A soil drill is carried by a folded bracket with two feet, left and right, which stand above the lid of a rover's equipment box. Something must fill the space under each foot.

- The foot's underside is 59 mm above the lid, parallel to it.
- Three M5 bolts run through foot, filler and lid at 30, 86 and 143 mm ahead of the rover's rear edge, 10 mm in from the side of its frame. The lid's folded flank stands 2 mm further out.
- The foot's underside is flat from the frame's side to 25 mm in, and from 8 to 158 mm ahead of the rear edge. There is room for 165 mm of length ahead of the rear edge.
- The drill pushes or pulls with up to 500 N, 164 mm behind the rear edge, shared by both sides.
- Outdoors, dry. Two a year, one for each side.

The filler is squeezed by its bolts and, at its rear end, by the drill. Half of 500 N, 172 mm behind the foot's end, is 43 N·m, which the three bolts hold down. With the direct load about 660 N presses under that end. Over only 30 × 25 mm that is 0.9 MPa, so a plastic block is strong enough.

It is printed in PETG as a plain prism, 161 × 30 × 59 mm. Length and width support all of the foot's flat underside. Three 5.5 mm holes go straight through, and the upright edges are rounded to 1.5 mm.

Top and bottom are alike, so the same print serves the other side when turned over, although its holes lie off the middle. The bolts bear on the metal foot and not on the print. PETG still creeps a little under their clamp force, so they should be retightened after the first days.

The part in FreeCAD (millimetres):

```python
"""Drill block, as it stands on the rover's right.

x runs back from the rover's nose to its rear edge at 768, y from its middle out to the frame's side at 180, and z = 0 lies on the lid."""

import FreeCAD as App
import Part
from FreeCAD import Vector

PROFILE = 20
HULL_L = 768
HULL_Y = 180
RAIL_Y = HULL_Y - PROFILE / 2
BLOCK_X, BLOCK_W, BLOCK_H, BLOCK_SCREWS_X = 607, 30, 59, (625, 682, 738)
CLEAR = {3: 3.4, 4: 4.5, 5: 5.5, 6: 6.6}


def slab(xs, ys, zs, radius):
    """Feature: a block between the given limits, its upright edges rounded."""
    box = Part.makeBox(xs[1] - xs[0], ys[1] - ys[0], zs[1] - zs[0], Vector(xs[0], ys[0], zs[0]))
    middle = (zs[0] + zs[1]) / 2
    upright = [e for e in box.Edges if abs(e.CenterOfMass.z - middle) < 1e-3]
    return box.makeFillet(radius, upright)


def holes(shape, points, d, z0=-900, z1=900):
    """Feature: holes, through unless limits are given."""
    return shape.cut([Part.makeCylinder(d / 2, z1 - z0, Vector(x, y, z0)) for x, y in points])


block = slab((BLOCK_X, HULL_L), (HULL_Y - BLOCK_W, HULL_Y), (0, BLOCK_H), 1.5)
block = holes(block, [(x, RAIL_Y) for x in BLOCK_SCREWS_X], CLEAR[5])

result = block
Part.show(result)
```
